In a centrifuge rotor, each 1.5 mL tube needs a holder that the user can reverse to run it at 45° or 25° to the spin axis. The holder sits in an oval cavity leaning 35° inward. Datum is the point on the cavity's axis 18 mm above its floor, at 104.5 mm radius. There the cavity is 14.2 mm wide and 18.2 mm long. Its walls open 9° a side, down to 5 mm floor radii centred 4 mm apart. The tube's axis passes through datum, with its tip 16 mm below. The tube is 10.8 mm in diameter, tapers over its last 18 mm to a 2.5 mm tip radius, and has a rim 37.8 mm above the tip that must carry no load. Filled, it weighs 2.8 g. Speed is 18,000 rpm at 45° and 17,000 rpm at 25°, cleaning is by autoclave at 121 °C, and 2,400 are needed a year.

Leaning the chamber 10° to the cavity's axis gives 45° one way round and 25° the other. The oval allows only those two positions.

Every gram pulls about 370 N at 18,000 rpm, so I choose polypropylene, which is light and stands the autoclave. The piece is solid, about 4.2 g, so that it backs the tube all round. At 2,400 a year it is injection moulded: the halves part along the oval's long axis, and a slide forms the top face and the chamber, which has 0.5° of draft.

The ends keep the cavity's radii, so the outer one beds on the wall over an area, not along a line. Play is 0.2 mm at the ends and 0.1 mm at the flanks. The top 10 mm leans with the chamber, which stops the thick end growing thicker. The chamber's cone carries the tube, and the top face stays over 2 mm below its rim. A small flat at the foot keeps the gate's scar off the cavity floor.

The model, in CadQuery:

```python
"""Adapter.

It is drawn from the datum with Z up the cavity's axis, then turned and raised:
in the result Z is the chamber's axis, and the origin is the chamber's tip, 16 mm below the datum.
"""

from math import cos, hypot, radians, sin, tan
import cadquery as cq

EDGE = 0.5
CHAMBER_TILT = 10
BOTTOM_R, BOTTOM_SPAN, BOTTOM_DEPTH, CAVITY_TOP = 5, 4, 13, 21
CAVITY_DRAFT = 9
OVAL_L, OVAL_W, OVAL_END_R, ADAPTER_TOP = 21, 16.5, 7, 18
LEAN_H = 10  # the head leans with the chamber: its thick end grows no thicker, and its thin end follows the cavity's wall to the top
END_PLAY, FLANK_PLAY = 0.2, 0.1  # a side; the ends keep the cavity's radii, so that the outer one bears from foot to head in the run
CHAMBER_D, TIP_DEPTH, DRAFT = 11, 16, 0.5
GATE_FLAT = 0.3  # keeps the gate's scar off the cavity's floor
TUBE_L = 39
TUBE_CONE = 18
TUBE_TIP_R = 2.5


def slope(angle):
    return tan(radians(angle))


def arc_point(z, r, angle):
    """A point of an arc that is centred on the axis at height z."""
    return r * cos(radians(angle)), z + r * sin(radians(angle))


CAVITY_TOP_R = BOTTOM_R / cos(radians(CAVITY_DRAFT)) + (CAVITY_TOP + BOTTOM_DEPTH) * slope(CAVITY_DRAFT)


def cavity_section(x):
    """Half of the cavity's section across the oval."""
    return (
        cq.Workplane("YZ", origin=(x, 0, 0))
        .moveTo(0, -BOTTOM_DEPTH - BOTTOM_R)
        .threePointArc(
            arc_point(-BOTTOM_DEPTH, BOTTOM_R, -45 - CAVITY_DRAFT / 2),
            arc_point(-BOTTOM_DEPTH, BOTTOM_R, -CAVITY_DRAFT),
        )
        .lineTo(CAVITY_TOP_R, CAVITY_TOP)
        .lineTo(0, CAVITY_TOP)
        .close()
    )


def cavity_form(span):
    """Two round ends, and the flanks between them."""
    flank = cavity_section(-span / 2).extrude(span)
    end = cavity_section(-span / 2).revolve(180, (0, 0), (0, 1))
    half = flank.union(end)
    return half.union(half.rotate((0, 0, 0), (0, 0, 1), 180))


def tube_form(d, top=TUBE_L, draft=0):
    """Barrel, cone and round tip of a tube."""
    r = d / 2
    return (
        cq.Workplane("XZ")
        .moveTo(0, 0)
        .threePointArc(arc_point(TUBE_TIP_R, TUBE_TIP_R, -50), arc_point(TUBE_TIP_R, TUBE_TIP_R, -10))
        .lineTo(r, TUBE_CONE)
        .lineTo(r + (top - TUBE_CONE) * slope(draft), top)
        .lineTo(0, top)
        .close()
        .revolve(360, (0, 0), (0, 1))
    )


def adapter_oval(workplane):
    """The outline of its head: four arcs."""
    end_x, b = OVAL_L / 2 - OVAL_END_R, OVAL_W / 2
    flank_r = (end_x**2 + b**2 - OVAL_END_R**2) / (2 * (b - OVAL_END_R))
    k = OVAL_END_R / hypot(end_x, flank_r - b)
    x, y = end_x + end_x * k, (flank_r - b) * k
    return (
        workplane.moveTo(x, y)
        .threePointArc((OVAL_L / 2, 0), (x, -y))
        .threePointArc((0, -b), (-x, -y))
        .threePointArc((-OVAL_L / 2, 0), (-x, y))
        .threePointArc((0, b), (x, y))
        .close()
    )


lean, top_w = LEAN_H * slope(CHAMBER_TILT), 2 * (CAVITY_TOP_R - FLANK_PLAY)
form, chamber = cavity_form(BOTTOM_SPAN - 2 * END_PLAY), tube_form(CHAMBER_D, draft=DRAFT)

neck_plane = cq.Plane.XY((0, 0, ADAPTER_TOP - LEAN_H))
neck = adapter_oval(cq.Workplane(neck_plane)).extrude(-ADAPTER_TOP - BOTTOM_DEPTH)
head = adapter_oval(
    adapter_oval(cq.Workplane(neck_plane)).workplane(offset=LEAN_H).center(-lean, 0)
).loft(ruled=True)

# flats on the flanks
foot_w = top_w - 4 * CAVITY_TOP * slope(CAVITY_DRAFT)
flats = (
    cq.Workplane("YZ")
    .polyline([
        (-top_w / 2, CAVITY_TOP),
        (-foot_w / 2, -CAVITY_TOP),
        (foot_w / 2, -CAVITY_TOP),
        (top_w / 2, CAVITY_TOP),
    ])
    .close()
    .extrude(OVAL_L, both=True)
)
plug = neck.union(head).intersect(form).intersect(flats).faces(">Z").edges().fillet(EDGE)

adapter = plug.rotate((0, 0, 0), (0, 1, 0), CHAMBER_TILT).translate((0, 0, TIP_DEPTH))
gate_z = adapter.val().BoundingBox().zmin + GATE_FLAT
below_gate = cq.Workplane("XY", origin=(0, 0, gate_z)).rect(2 * OVAL_L, 2 * OVAL_L).extrude(-OVAL_L)
adapter = adapter.cut(below_gate).cut(chamber)
mouth = adapter.faces("%PLANE").faces(">Z").val().innerWires()[0]
adapter = adapter.newObject(mouth.Edges()).chamfer(EDGE)

result = adapter
```
